- This part carries a levelling foot out into the aisle, so that a floor-standing manipulator does not tip under its load.
- Datum: x = 0 on the machine's centre line, y = 0 on the outrigger's middle, z = 0 on the underside of the base plate, 90 mm above the floor.
- Base plate: ends at x = 155. M12 threads at x 30 and 125, y 3 and 34.
- Foot: M16 stud at x 508, y 2. Its hexagon tops out 56 mm above the floor. It must wind up 12 mm for rolling, under an 8 mm lock nut.
- Floor anchor: M12 at x 400, y 2.
- A tube under the base starts at y = 53. The aisle must stay free beyond x = 650.
- Foot load: 2.7 kN upward.
- 60 a year; visible, and knocked by shoes and carts.

The foot decides the thickness. From 90 mm of height, the hexagon takes 56, its travel 12 and the lock nut 8, which leaves 14 mm. A flat bar that thin would see 2.7 kN × 353 mm on a 101.6 mm width, or 287 MPa.

So one long edge turns down to 34.9 mm. It is 38 mm wide at the root and tapers to 14 mm at the tip, as the moment falls. At the edge of the base the stress drops to about 130 MPa, well under half of S355's yield.

The downturned edge lies at −y, so the screws at y 3 and 34 keep room for their heads. The inner corner has a 6.35 mm radius and the lower inner edge is rounded to 8 mm. The part is milled from flat bar, because a rolled angle has no tapering leg. It ends at x = 556, just past the foot, and is powder-coated.

The tip's corners and the outer edges stand in the aisle at ankle height. Left square, they could cut, and powder is thin on a sharp edge and chips at the first knocks. So the two upright corners at the tip are rounded to 5 mm, and the outer edges to 2 mm, along both sides and round the tip.

The model, in build123d:

```python
"""Near outrigger."""

from build123d import *

CLEAR = {3: 3.4, 4: 4.5, 5: 5.5, 6: 6.6, 8: 9, 10: 11, 12: 13.5, 16: 17.5, 20: 22}  # ISO 273 clearance holes
LEG_W, LEG_ROOT, LEG_BOLT_XS = 101.6, 10, (30, 125)
GREY_TIP, GREY_FOOT, GREY_H, GREY_WALL, GREY_FILLET, GREY_TOE = 556, 508, 34.925, 14, 6.35, 8
GREY_ROOT_WALL = 38  # the downturned edge widens from the tip to the root
GREY_CORNER, GREY_ROUND = 5, 2  # the tip's upright corners, and the outer edges: they stand at ankle height
GREY_BOLT_YS, GREY_FOOT_Y = (3, 34), 2  # from the middle, away from the downturned edge
GREY_ANCHOR = 400
UP = (0, 0, 1)
UNDER = (Align.CENTER, Align.CENTER, Align.MAX)


def row(way, points):
    """Places whose z points that way."""
    return [Plane(origin=p, z_dir=way).location for p in points]


def level(z, points, way=UP):
    return row(way, [(x, y, z) for x, y in points])


def holes(places, d, depth):
    with Locations(*places):
        Cylinder(d / 2, depth, align=UNDER, mode=Mode.SUBTRACT)


def block(xs, ys, zs, mode=Mode.ADD):
    with Locations((min(xs), min(ys), min(zs))):
        Box(*(abs(b - a) for a, b in (xs, ys, zs)), align=Align.MIN, mode=mode)


def outline(plane, points, radius=0):
    with BuildSketch(plane) as s:
        with BuildLine():
            Polyline(*points, close=True)
        make_face()
        if radius:
            fillet(s.vertices(), radius)
    return s.sketch


side = 1

edge = -side * LEG_W / 2
wall = [(LEG_ROOT, edge), (GREY_TIP, edge), (GREY_TIP, edge + side * GREY_WALL), (LEG_ROOT, edge + side * GREY_ROOT_WALL)]
with BuildPart() as p:
    block((LEG_ROOT, GREY_TIP), (edge, -edge), (-GREY_WALL, 0))
    extrude(outline(Plane.XY.offset(-GREY_H), wall), GREY_H - GREY_WALL, dir=UP)
    toe, root = p.edges().group_by(SortBy.LENGTH)[-1].sort_by(Axis.Z)
    fillet(root, GREY_FILLET)
    fillet(p.edges().sort_by_distance(toe.center())[0], GREY_TOE)
    corners = p.edges().filter_by(Axis.Z).group_by(Axis.X)[-1].sort_by(Axis.Y)
    fillet([corners[0], corners[-1]], GREY_CORNER)
    fillet(p.edges().filter_by(Axis.X), GREY_ROUND)  # it runs on round the tip
    holes(level(0, [(x, side * y) for x in LEG_BOLT_XS for y in GREY_BOLT_YS] + [(GREY_ANCHOR, side * GREY_FOOT_Y)]), CLEAR[12], GREY_WALL)
    holes(level(0, [(GREY_FOOT, side * GREY_FOOT_Y)]), 16, GREY_WALL)

result = p.part
```
